Closing the top of an air regulator, this part also guides the valve's piston and backs its return spring, and it is unscrewed to service the valve. Measured from the housing's top face, the housing has an M52 × 1.5 female thread, 11 mm deep in use, with a 53 mm seat at its mouth for a 49 × 2.5 mm O-ring; below, the piston is 31.42 mm across with a 28 × 2 mm O-ring, and the 38 mm disc at its foot rises to 23.8 mm under the datum when the valve is fully open. The spring, 24 mm outside, stands on the piston's floor 26.8 mm under the datum and needs 36.3 mm of length; the valve seals at 31.5 mm mean diameter and must not feel the supply pressure, proof is 30 bar, and 3,000 are made yearly.

To cancel the supply pressure, the piston must seal at the same diameter as the valve. The guide bore is therefore 31.5 mm, the middle of the seat. It needs a smooth, true surface for a sliding O-ring, so I turn the cap from brass C360.

The bore's ceiling lies 9.5 mm above the housing, which gives the spring its 36.3 mm. The guide reaches 22.8 mm down and stays 1 mm clear of the disc at full lift. Its mouth is tapered, so the piston's O-ring enters without being cut.

The roof is 4.5 mm thick. As a clamped plate at proof it sees 0.75 × 3.0 × (15.75/4.5)² = 28 MPa. The thread holds 3.0 × π/4 × 53² = 6.6 kN.

The cap's own O-ring lies in the relief behind the thread, under a 60 mm flange that covers its seat. Two flats 41 mm apart take a spanner.

The model, in build123d:

```python
"""Cap."""

from collections import namedtuple
from math import floor
from build123d import *

UP = (Align.CENTER, Align.CENTER, Align.MIN)
SQUEEZE = 0.2
SLIDING_SQUEEZE = 0.125


class Ring(namedtuple("Ring", "bore cord squeeze", defaults=[SQUEEZE])):
    """An O-ring and the room that it takes."""
    gland = property(lambda s: s.bore + 2 * (1 - s.squeeze) * s.cord)
    width = property(lambda s: 1.5 * s.cord)
    lead = property(lambda s: 0.4 * s.cord)


class Thread(namedtuple("Thread", "d pitch length ring", defaults=[None])):
    """A screwed joint, measured from its shoulder; its O-ring lies in the relief of the male thread."""
    core = property(lambda s: floor(10 * (s.d - s.pitch) + 0.01) / 10)
    relief = property(lambda s: s.ring.width if s.ring else round(1.6 * s.pitch, 1))
    root = property(lambda s: s.ring.bore if s.ring else round(s.d - 1.5 * s.pitch, 1))
    tapped = property(lambda s: s.length + s.pitch / 2)
    depth = property(lambda s: s.length + 2 * s.pitch)


CAP_THREAD = Thread(52, 1.5, 11, Ring(49, 2.5))
NECK_TOP = 35.5
SEAT_Z = 4
CAP_D, CAP_AF, CAP_H, CAP_FLANGE_D, CAP_FLANGE_T = 47, 41, 14, 60, 3.5
CAP_GUIDE_D, CAP_CEILING, LIFT = 38, 9.5, 3
POPPET_T = 5
SEAL_BITE = 0.3
POPPET_RING = Ring(28, 2, SLIDING_SQUEEZE)


def turned(*points):
    """A solid about z from its half section (r, z); a third number rounds that corner."""
    with BuildPart() as solid:
        with BuildSketch(Plane.XZ) as half:
            with BuildLine():
                Polyline(*[p[:2] for p in points], close=True)
            make_face()
            for r, z, radius in (p for p in points if len(p) == 3):
                fillet(half.vertices().sort_by_distance((r, z, 0))[0], radius)
        revolve(axis=Axis.Z)
    return solid.part


def cored(outline):
    """The solid between an outline and the axis."""
    return turned((0, outline[0][1]), *outline, (0, outline[-1][1]))


def groove(root, z, width):
    return turned((root / 2, z), (root / 2 + 6, z), (root / 2 + 6, z + width), (root / 2, z + width))


def stud(thread, z=0):
    """The outline of a male thread, from its tip up to a shoulder at z."""
    r, lead = thread.d / 2, 0.7 * thread.pitch
    return [(r - lead, z - thread.length), (r, z - thread.length + 1.2 * thread.pitch), (r, z)]


def relief(thread, z=0):
    return groove(thread.root, z - thread.relief, thread.relief)


POPPET_Z = SEAT_Z - SEAL_BITE  # its face, with which the seal lies flush
CAP_END = POPPET_Z + POPPET_T + LIFT + 1 - NECK_TOP  # clear of the lifted poppet
CAP_LOWER = [(CAP_GUIDE_D / 2 - 0.5, CAP_END), (CAP_GUIDE_D / 2, CAP_END + 0.5), (CAP_GUIDE_D / 2, -CAP_THREAD.length, 1), *stud(CAP_THREAD), (CAP_FLANGE_D / 2, 0)]
CAP_UPPER = [(CAP_FLANGE_D / 2, CAP_FLANGE_T, 2), (CAP_D / 2, CAP_FLANGE_T, 1), (CAP_D / 2, CAP_H, 1.5)]
CAP_BORE = [(POPPET_RING.gland / 2 + 0.7, CAP_END), (POPPET_RING.gland / 2, CAP_END + 2), (POPPET_RING.gland / 2, CAP_CEILING)]

with BuildPart() as cap:
    add(cored([*CAP_LOWER, *CAP_UPPER]))
    add([relief(CAP_THREAD), cored(CAP_BORE)], mode=Mode.SUBTRACT)
    with Locations(*[(0, side * (CAP_AF + CAP_D) / 2, CAP_FLANGE_T) for side in (-1, 1)]):
        Box(CAP_FLANGE_D, CAP_D, CAP_H, align=UP, mode=Mode.SUBTRACT)

result = cap.part
```
